Behind the rear disc of an oven's vacuum chamber, 231 mm across and at about 190 °C, two of these lie one behind the other to keep the heat in, covering also the ends of the wrapped lagging, 345 mm across. From the chamber's axis, seen from the front, they hang on two 3 mm pins, 55 mm long, 65 mm to each side and 35 mm up; they clear an earth stud 55 mm right and 40 mm down, whose lead leaves sideways, a support 70 mm wide from 76 mm down, and leads and sensors along the top, within 41 mm of centre and from 112 mm up. Flanges stand 190 mm to the right, the air is dry, and 400 are needed a year.

A stiff board suits this place better than blanket: it hangs on two pins by itself and keeps its cut-outs in shape. Ceramic fibre stands the 190 °C easily.

Each board is 25 mm thick, so the pair gives 50 mm and the pins still stand out 5 mm for clips. Through the disc's area they pass about 0.08 x 0.042 x 160/0.05 = 11 W; one board alone would pass twice that.

The outline is a 345 mm circle, level with the wrapped lagging, so the wraps' ends are covered too. It is cut flat and drilled 4 mm for the pins.

Three cut-outs clear what stands on the disc or passes it. The notch at the top is 88 mm wide for leads and sensors. The one at the bottom is 74 mm wide, 2 mm clear of the support on each side. A 64 x 30 mm window leaves room for the earth stud and its lead. Top and bottom notches are open at the rim, so the board slides on from behind with support and sensors in place.

The model, in OpenSCAD:

```openscad
// End lagging.

$fn = 96;

CHANNEL_W = 88;
BORE = 225;
WALL = 3;
SHELL_D = BORE + 2 * WALL;
BOND_AT = [55, -40];
LAG_PINS = [[-65, 35], [65, 35]];
LAG_PIN_HOLE = 4;
CRADLE_W = 70;
CRADLE_Z = -88;
JACKET_T = 3;
HEATER_T = 4;
LAG_T = 25;
LAG_R = SHELL_D / 2 + JACKET_T + HEATER_T;

module rounded_rect(w, h, r) {
    offset(r = r)
        square([w - 2 * r, h - 2 * r], center = true);
}

module pad() {
    linear_extrude(height = LAG_T)
        difference() {
            circle(r = LAG_R + 2 * LAG_T, $fn = 360);
            for (p = LAG_PINS)
                translate(p)
                    circle(d = LAG_PIN_HOLE);
            // earth bond
            translate(BOND_AT)
                rounded_rect(64, 30, 8);
            // leads and capillary
            translate([0, BORE / 2 - 4 + LAG_R / 2])
                rounded_rect(CHANNEL_W, LAG_R, 8);
            translate([0, CRADLE_Z + 15 - LAG_R / 2])
                rounded_rect(CRADLE_W + 4, LAG_R, 3);
        }
}

pad();
```
